This shaft carries a small motor's bell and its propeller, at up to 88,800 rpm. Take heights from the motor's mounting face.

Two ball bearings with 1.5 mm bores sit at 0 to 2 and 5.3 to 7.3. The bell's cap has a 2.00 mm bore from 8.3 to 10.3 and is assembled over the shaft's upper end. A propeller 5.2 mm tall rests on the cap at 10.3; its bore grips a plain 1.5 mm shaft. Below the lower bearing there is a bought 0.25 mm shim and a 0.3 mm E-clip for a 1.2 mm groove. A plate 1.8 mm beneath the mounting face has a 4 mm hole on the axis, through which a pin backs the shaft while the propeller is pressed on.

The propeller pulls up with 1.5 N and takes 8.6 mN m. Crashes strike it sideways. Damp halls are normal. Quantity: 20,000 a year.

Bearings and propeller both want a hard, exact 1.5 mm surface, in damp air. Hardened 420 stainless, ground after hardening, gives that.

Between them I put a collar 2.02 mm across, from 7.3 to 10.3. Its lower face rests on the upper bearing's inner ring, and its outside is a 0.02 mm press in the cap's bore. The cap slides freely over the 1.5 mm end before it meets the collar. At 20,000 a year, upsetting the collar from wire wastes less steel than turning a thicker bar down on both sides.

The upper end stops at 15.5, level with the propeller's top, and has a longer chamfer to enter its bore. The lower end stops at -1.5, where the pin reaches it. The groove there is 0.5 mm wide; with clip and shim in place, 0.1 mm of end float remains.

Peak torque gives 16 x 8.6 / (π x 1.5³) = 13 MPa, so bending in crashes is the real load.

The model, in CadQuery:

```python
"""Shaft."""

import cadquery as cq

MOTOR_H, SHAFT_D, BREAK = 10.3, 1.5, 0.15
BASE_H = 7.3
COLLAR_D = 2
COLLAR_PRESS = 0.02
SHAFT_TAIL, GROOVE_D, GROOVE_Z, GROOVE_W = -1.5, 1.2, -0.65, 0.5  # the standard's groove is 0.4 wide
HUB_H = 5.2


def shaft_outline():
    """Radius and height from the lower end up: clip groove, bearing journal, collar, propeller seat."""
    r, collar, top = SHAFT_D / 2, (COLLAR_D + COLLAR_PRESS) / 2, MOTOR_H + HUB_H
    return [(r - BREAK, SHAFT_TAIL), (r, SHAFT_TAIL + BREAK), (r, GROOVE_Z), (GROOVE_D / 2, GROOVE_Z), (GROOVE_D / 2, GROOVE_Z + GROOVE_W),
            (r, GROOVE_Z + GROOVE_W), (r, BASE_H), (collar, BASE_H), (collar, MOTOR_H - BREAK), (collar - BREAK, MOTOR_H), (r, MOTOR_H),
            (r, top - 2 * BREAK), (r - BREAK, top)]


outline = shaft_outline()
shaft = (
    cq.Workplane("XZ")
    .polyline([(0, outline[0][1]), *outline, (0, outline[-1][1])])
    .close()
    .revolve(360, (0, 0), (0, 1))
)

result = shaft
```
